Background: a tagging gun's drive lever has no fixed pivot. Two links, one on each side of it, tie its pivot pin to a pin in the housing, so that the lever's far end can follow a straight rail.

Requirements, measured from the lever pin's axis and the lever's middle plane:

- Lever pin: 3 mm, grooved; it must stay with the links
- Lever: 3 mm thick, turning about this axis in a 5.55 mm bore, and needing side play
- Housing pin: 3 mm, plain, 19.1 mm away; the link rocks about 20° on it
- A 2.4 mm thick spring guide passes between the links at the housing pin
- A spring shoe with a hollow of 4 mm radius rocks on the link's end there
- Outer face: no more than 4.2 mm from the middle plane
- Load: about 250 N in compression per link if the gun jams
- 200,000 a year, all alike

Both sides use the same moulding, turned over, so one mould serves all 200,000. I use acetal because the lever, the housing pin and the spring shoe all rub on it.

A 5.4 mm hub stands 1.7 mm out of the link's inner face. Two hubs meet inside the lever and make a 3.4 mm gap for its 3 mm plate. That fixes the side play without spacers, however hard the links are pressed on. The lever turns on the hubs, which spread its load better than a 3 mm pin would.

The lever-pin hole is 2.98 mm, so the grooved pin holds by a press fit. The other is 3.12 mm and turns freely. The plate is 2.3 mm thick, which puts its outer face at 4.0 mm. Its shank is 5.4 mm wide. In a jam the housing pin bears on its hole with 250/(3 × 2.3) = 36 MPa. Both ends are rounded to a 4 mm radius, which the shoe requires at the housing pin.

The part in CadQuery (millimetres):

```python
"""Link. The hubs of the two links meet inside the lever, and set the gap for it."""

import math
import cadquery as cq

PLAY = 0.2
LEVER_PIN = (65, -45)
LINK_PIN = (84, -47)
PIN_D = 3
EYE_R = 4
LEVER_T = 3
LINK_T = 2.3
LINK_W = 5.4
HUB_D = 5.4
PIN_RUN = 0.12
PRESS = 0.02
LINK = math.dist(LEVER_PIN, LINK_PIN)
RAIL_Z = LEVER_T / 2 + PLAY

link = (
    cq.Workplane("XY", origin=(0, 0, RAIL_Z))
    .box(LINK, LINK_W, LINK_T, centered=(False, True, False))
    .pushPoints([(0, 0), (LINK, 0)])
    .circle(EYE_R)
    .extrude(LINK_T)
)
link = link.union(cq.Workplane("XY").circle(HUB_D / 2).extrude(RAIL_Z))
for x, d in ((0, PIN_D - PRESS), (LINK, PIN_D + PIN_RUN)):
    link = link.cut(cq.Workplane("XY").center(x, 0).circle(d / 2).extrude(RAIL_Z + LINK_T + 1))

result = link
```
